Four eyes a year connect the rods of small screw actuators to the hinged track sections that they tilt. The rod is 10 mm in diameter with a 3 mm cross hole 5 mm from its tip, and the eye turns slowly on a stainless cross pin of 7.95 mm, whose axis lies 8 mm beyond that tip and square to the rod. Push and pull reach 620 N, the plates that hold the pin are 64 mm apart, and nobody will grease the joint.

With slow turning and no grease, I make the whole eye of phosphor bronze, so it is its own bearing and needs no bush. It starts as 12 mm square bar, with the nose milled to a 6 mm radius round the pin.

The 8 mm pin bore leaves 2 mm on each side. The net section is 48 mm², so 620 N gives 13 MPa, and pressure on the pin is 620 / (8 × 12) = 6.5 MPa.

A 10.1 mm socket, 10 mm deep, takes the rod. Push goes straight into its floor, with 4 mm of bronze before the pin bore. Pull goes through a 3 mm dowel in double shear, at 44 MPa. Its hole is reamed to 2.98 mm so that the dowel stays put.

The part in OpenSCAD (millimetres):

```openscad
// Rod eye.

$fn = 96;

AXLE = 8;
ROD_D = 10;
EYE = 12;
EYE_BACK = 18;
EYE_SOCKET = 10;
EYE_PIN = 3;

eps = 0.01;

module rod_eye_outline() {
    circle(d = EYE);
    translate([-EYE / 2, -EYE_BACK])
        square([EYE, EYE_BACK]);
}

module cross_hole(d, z = 0) {
    translate([0, 0, z])
        rotate([90, 0, 0])
            cylinder(d = d, h = 2 * EYE, center = true);
}

module eye() {
    difference() {
        rotate([90, 0, 0])
            linear_extrude(EYE, center = true)
                rod_eye_outline();

        translate([0, 0, -EYE_BACK - eps])
            cylinder(d = ROD_D + 0.1, h = EYE_SOCKET + eps);
        cross_hole(AXLE);
        cross_hole(EYE_PIN - 0.02, EYE_SOCKET / 2 - EYE_BACK);
    }
}

eye();
```
